Please design the rear half of a toy robot's left shoulder cap. The cap turns on the torso and carries the arm, whose ball lifts sideways inside it. The seam is the vertical plane through the arm's pivot; measure from that pivot.

- **Torso plate:** 14.15 to 17.35 mm inward, bore 10.3 mm.
- **Swing lever's hub:** bore 8 mm, 19.5 to 23.7 mm inward. A rubber ring 5 × 2 mm, centred at 21.1 mm, passes the swing on and slips under a hand.
- **Arm ball:** 20.8 mm across, with flats 7.2 mm before and behind the seam and a 7.5 mm bore from front to back. A 7 × 1.5 mm ring behind it gives friction. The front half leaves the ball 0.15 mm of play.
- **Arm neck:** 10.8 mm across, swings from 15 to 80 degrees off hanging.
- **Front half:** held by one 2.2 × 6.5 mm pan-head screw, driven from behind on the arm's pivot. Its 4.2 mm spigot, round the screw, reaches 1 mm behind the seam.

The level arm loads it with 0.02 N m; children pull harder. 100,000 a year.

This half has to close round two pivots at right angles, so I mould its bearings in one with the shell, in ABS with 1.5 mm walls.

Inward it forms half of a hollow peg, 10 mm across, with a 13 mm flange behind the torso plate. The flange can't pull out once the torso is shut. Beyond it the peg narrows to 7.7 mm, with a groove 5 mm across at its floor. In the 8 mm hub that leaves 1.5 mm for the 2 mm ring, a squeeze of a quarter. With a 2.6 mm bore throughout, the 10 mm length would be 3.7 mm thick, over twice the shell's wall, and would sink out of round. So the bore widens to 7 mm between the cap's root and the flange. That leaves 1.5 mm, like the shell, and still three quarters of a solid peg's strength in bending.

For the arm, a 7.2 mm trunnion enters the ball's bore. Its shoulder stands 8.3 mm behind the seam, so the 1.5 mm ring is pressed to 1.25 mm once the ball has taken up its play. The screw that joins the halves runs through this trunnion and needs no room of its own.

A slot in the shell lets the neck swing through its range.

The part in build123d (millimetres):

```python
"""Left cap back."""

import math
from functools import cache
from build123d import *

def slope(degrees):
    return math.tan(math.radians(degrees))


def polar(r, degrees, centre=(0, 0)):
    return centre[0] + r * math.cos(math.radians(degrees)), centre[1] + r * math.sin(math.radians(degrees))


def oblong(u0, u1, v0, v1, r=0):
    return [(u0, v0, r), (u1, v0, r), (u1, v1, r), (u0, v1, r)]


WALL = 1.5
DRAFT = 1.0
REACH = 45  # a boss, rib or opening that runs out to the skin
PILOT = 1.7
SCREW_HOLE = 2.5
SPIGOT_D = 4.2
SPIGOT_H = 1.0
WELL_D, WELL_BORE, WELL_SEAT = 7.2, 4.8, 2.4  # the screw's head bears WELL_SEAT from the seam
RING_CORD, RING_GAP = 1.5, 1.25  # friction rings are squeezed by a sixth
THICK_CORD, THICK_GAP = 2, 1.5  # the ring on the shoulder's peg is squeezed by a quarter
LAND = 2.7  # the true length of a fit; the rest of a pin or bore has draft
PLAY = 0.15
FACE_GAP = RING_GAP - PLAY  # a ring between two faces first takes up the pivot's end play
SWIVEL_L, SWIVEL_FLANGE = 3.7, 1.5  # a flanged peg that is trapped between two halves
PEG_BORE_R = 1.3
FRONTAL = Plane.XZ
FRONT = 1
BACK = -1
CRANK_X = 19.5
CRANK_T = 3.1
SHOULDER_X = 34.7
SHOULDER_R = 5
SHOULDER_RING_D = 5  # the ring's bore; it passes the swing to the arm, and slips under a hand
ROCKER_X = CRANK_X + CRANK_T + 0.1
ROCKER_T = 2.2
COUPLING_R = SHOULDER_RING_D / 2 + THICK_GAP - PLAY
SHOULDER_RING_X = ROCKER_X + ROCKER_T + 2.6
ARM_X = 48.6
CAP_ROOT = SHOULDER_X + 0.1 - ARM_X
SHOULDER_PEG_L = SHOULDER_X - 0.1 - ROCKER_X - ROCKER_T
CAP_DOME = [(15.3, CAP_ROOT + 1.2), (15.6, -7.5), (15.5, -3), (14.7, 2), (13, 6.3), (10.3, 9.6), (6.5, 11.9), (0, 13)]  # (radius, x)
CAP_BOSS = [(13.4, 8), (11.6, 12.6), (9.4, 16), (8.2, 17.2), (7.2, 17.6)]  # (radius, height); it runs down to the seam as a drum
CAP_PLATE = [(-20, 7.5, 0), (-6, 7.5, 0), (-2, 10, 0), (14, 3.5, 0), (20, 3.5, 0), (20, 25, 0), (-20, 25, 0)]  # the raised plate on top
CAP_WEB, CAP_WEB_LEVELS = [(CAP_ROOT + 1.5, -4.5, 1), (0, -10, 1), (0, 10.5, 1), (CAP_ROOT + 1.5, 6, 1)], [(10, 0), (14.9, 0.1), (15.9, 1.1)]  # it blends the boss into the root
DISC_D, DISC_SEAT = 9.8, 16.6
LIFT_RANGE = (15, 80)
BALL_FLAT = 7.2
ARM_NECK_R = 5.4


def outline(plane, points, height=0, inset=0):
    """A closed wire through corners (u, v, radius), anticlockwise, moved inward by inset."""
    corners = [Vector(u, v) for u, v, _ in points]
    ways = [(b - a).normalized() for a, b in zip(corners, corners[1:] + corners[:1])]
    edges, ends = [], []
    for k, corner in enumerate(corners):
        before, after = ways[k - 1], ways[k]
        turn = math.atan2(before.cross(after).Z, before.dot(after))
        inward = Vector(-(before + after).Y, (before + after).X).normalized()
        corner = corner + inward * (inset / math.cos(turn / 2))
        r = points[k][2] and max(points[k][2] - inset * math.copysign(1, turn), 0.3)
        run, bulge = r * math.tan(abs(turn) / 2), math.copysign(r / math.cos(turn / 2) - r, turn)
        ends.append([plane.from_local_coords((p.X, p.Y, height)) for p in (corner - before * run, corner + inward * bulge, corner + after * run)])
    for k, (start, middle, end) in enumerate(ends):
        if points[k][2]:
            edges.append(Edge.make_three_point_arc(start, middle, end))
        edges.append(Edge.make_line(end, ends[(k + 1) % len(ends)][0]))
    return Wire(edges)


def pad(plane, points, levels, side=1, smooth=False):
    """An outline lofted through levels (height, inset) on one side of a plane."""
    return Solid.make_loft([outline(plane, points, side * height, inset) for height, inset in levels], ruled=not smooth)


def prism(plane, points, start, end, side=1, draft=DRAFT):
    """An outline extruded from start to end; it narrows on its way by draft."""
    return pad(plane, points, [(start, 0), (end, abs(end - start) * slope(draft))], side)


def turned(plane, at, profile, side=1):
    """A profile (radius, height) revolved about the plane's normal through at."""
    face = Face(Wire.make_polygon([plane.from_local_coords((at[0] + r * 0.6, at[1] + r * 0.8, side * h)) for r, h in profile]))
    return Solid.revolve(face, 360, Axis(plane.from_local_coords((*at, 0)), plane.z_dir))


def post(plane, at, d, start, end, side=1, draft=0.0):
    return turned(plane, at, [(0, start), (d / 2, start), (d / 2 - abs(end - start) * slope(draft), end), (0, end)], side)


def land(plane, at, d, start, end, far, side=1, draft=-DRAFT):
    """A pin or bore that is true from start to end, where it fits, and has draft from there to far."""
    return turned(plane, at, [(0, start), (d / 2, start), (d / 2, end), (d / 2 - abs(far - end) * slope(draft), far), (0, far)], side)


def lying(plane, at, heading, profile, side, whole=False):
    """A profile (radius, length) revolved about a line in the seam, which starts at at: the half on that side, or all of it."""
    origin = plane.from_local_coords((*at, 0))
    along = plane.from_local_coords((*polar(1, heading, at), 0)) - origin
    across = plane.z_dir * -side if whole else (plane.z_dir * side).cross(along)
    face = Face(Wire.make_polygon([origin + along * length + across * r for r, length in profile]))
    return Solid.revolve(face, 360 if whole else 180, Axis(origin, along))


def spigots(plane, spots, side):
    r = SPIGOT_D / 2
    return [turned(plane, at[:2], [(0, -SPIGOT_H), (r - 0.3, -SPIGOT_H), (r, 0.3 - SPIGOT_H), (r, 0.5), (0, 0.5)], side) for at in spots]


def pilots(plane, spots, side, start=-SPIGOT_H):
    """Pilot holes for spots (u, v, height of the hole's floor)."""
    return [post(plane, (u, v), PILOT + 0.1, start - 0.5, floor, side, 0.6) for u, v, floor in spots]


def well_bores(plane, spots, side):
    socket, hole, bore = SPIGOT_D / 2 + 0.1, SCREW_HOLE / 2, WELL_BORE / 2
    profile = [(0, -0.5), (socket, -0.5), (socket, SPIGOT_H), (hole, SPIGOT_H), (hole, WELL_SEAT), (bore, WELL_SEAT), (bore + REACH * slope(DRAFT), REACH), (0, REACH)]
    return [turned(plane, at[:2], profile, side) for at in spots]


def groove(r, middle, cord=RING_CORD, gap=RING_GAP):
    """The profile of the groove for a friction ring on a peg of radius r."""
    floor, half = r + PLAY - gap, cord * 2 / 3
    return [(r, middle - half), (floor, middle - (half - 0.15)), (floor, middle + (half - 0.15)), (r, middle + half)]


def screw_features(plane, spots, side, wells):
    """Inside a BuildPart: bores the wells of a half, or gives its bosses their spigots and pilot holes."""
    if wells:
        add(well_bores(plane, spots, side), mode=Mode.SUBTRACT)
    else:
        add(spigots(plane, spots, side))
        add(pilots(plane, spots, side), mode=Mode.SUBTRACT)


def inset_profile(profile, wall):
    """A profile (radius, length) that closes toward its axis, one wall further in."""
    inner = []
    for k, (r, length) in enumerate(profile):
        (r0, l0), (r1, l1) = profile[max(k - 1, 0)], profile[min(k + 1, len(profile) - 1)]
        run = math.hypot(r1 - r0, l1 - l0)
        inner.append((r and r - wall * (l1 - l0) / run, length + wall * (r1 - r0) / run))
    return inner


def domed(plane, at, heading, start, profile, side, whole):
    """Like lying(), with a smooth curve through profile after the straight lines through start."""
    origin = plane.from_local_coords((*at, 0))
    along = plane.from_local_coords((*polar(1, heading, at), 0)) - origin
    across = plane.z_dir * -side if whole else (plane.z_dir * side).cross(along)
    lines, curve = ([origin + along * length + across * r for r, length in points] for points in ([profile[-1], *start, profile[0]], profile))
    wire = Wire([Edge.make_spline(curve), *(Edge.make_line(a, b) for a, b in zip(lines, lines[1:]))])
    return Solid.revolve(Face(wire), 360 if whole else 180, Axis(origin, along))


def cap_dome(side, wall=0.0):
    profile = inset_profile(CAP_DOME, wall)
    root = [(0, CAP_ROOT + wall - 0.3), (profile[0][0] - 0.6, CAP_ROOT + wall + 0.35)]
    profile[0] = (profile[0][0], profile[0][1] + max(wall, 0))
    return domed(FRONTAL, (0, 0), 0, root, profile, side, wall > 0)


def cap_boss(side, wall=0.0):
    profile = [(r - wall * 0.9, high - wall * 0.8) for r, high in CAP_BOSS]
    return turned(FRONTAL, (0, 0), [(0, -bool(wall)), (profile[0][0] + 0.25, -bool(wall)), *profile, (0, profile[-1][1])], side)


def cap_slot(side):
    """Where the arm's neck swings out, and the ball shows."""
    wide = ARM_NECK_R + 0.05
    low, high = (angle - 90 for angle in LIFT_RANGE)
    start, end = polar(wide, low - 90), polar(wide, high + 90)
    points = [(*start, 0), (*polar(24, low, start), 0), (*polar(30, (low + high) / 2), 0), (*polar(24, high, end), 0), (*end, 0)]
    return pad(FRONTAL, points, [(-1, -0.05), (5, 0.06), (BALL_FLAT + 0.3, 1.6)], side)


def shoulder_peg(side):
    """Flanged in the torso; beyond the flange it carries the ring that the swing lever's hub grips."""
    flange_end, core = SWIVEL_L + 1.3, SHOULDER_R - WALL  # between root and flange the bore widens, to leave the shell's wall
    end, ring = SHOULDER_PEG_L, ARM_X + CAP_ROOT - SHOULDER_RING_X
    profile = [(0, -1), (SHOULDER_R, -1), (SHOULDER_R, SWIVEL_L), (SHOULDER_R + SWIVEL_FLANGE, SWIVEL_L + 0.1),
        (SHOULDER_R + SWIVEL_FLANGE, flange_end + 0.3), (COUPLING_R, flange_end + 0.5), *groove(COUPLING_R, ring, THICK_CORD, THICK_GAP), (COUPLING_R, end - 0.4),
        (COUPLING_R - 0.4, end), (PEG_BORE_R, end), (PEG_BORE_R, SWIVEL_L + 0.5), (core, SWIVEL_L + 0.3), (core, 0.55), (0, 0.4)]
    return lying(FRONTAL, (CAP_ROOT, 0), 180, profile, side)


def cap_half(side):
    shoulder = BALL_FLAT + (FACE_GAP if side == BACK else PLAY)
    with BuildPart() as plate:
        add(cap_dome(side, -0.7))
        add(prism(FRONTAL, CAP_PLATE, -1, 7.5, side, 0), mode=Mode.INTERSECT)
        add(prism(FRONTAL, oblong(-30, CAP_ROOT + 1.6, -30, 30), -2, 20, side), mode=Mode.SUBTRACT)
    with BuildPart() as room:
        add([cap_dome(side, WALL), cap_boss(side, WALL)])
        add(turned(FRONTAL, (0, 0), [(0, 0), (WELL_D / 2 - 0.1, 0), (WELL_D / 2, shoulder - LAND), (WELL_D / 2, shoulder), (5, shoulder), (5.15, 13.4),
            (7, 15.4), (7.15, 20), (0, 20)], side), mode=Mode.SUBTRACT)  # the arm's pivot
    with BuildPart() as half:
        add([cap_dome(side), cap_boss(side), plate.part, pad(FRONTAL, CAP_WEB, CAP_WEB_LEVELS, side), shoulder_peg(side)])
        with BuildPart(mode=Mode.SUBTRACT):
            add(cap_slot(side))
            add(post(FRONTAL, (0, 0), WELL_D + 2, -2, 10, side), mode=Mode.SUBTRACT)
        add(room.part, mode=Mode.SUBTRACT)
        screw_features(FRONTAL, [(0, 0, 7.5)], side, side == BACK)
        add(post(FRONTAL, (0, 0), DISC_D + 1.4, DISC_SEAT, 20, side), mode=Mode.SUBTRACT)
        if side == FRONT:
            add(land(FRONTAL, (0, 0), WELL_BORE + 1, DISC_SEAT + 0.1, DISC_SEAT - LAND, 8.8, side, DRAFT), mode=Mode.SUBTRACT)
    return half.part


@cache
def make_left_cap_back():
    return cap_half(BACK)


result = make_left_cap_back()
```
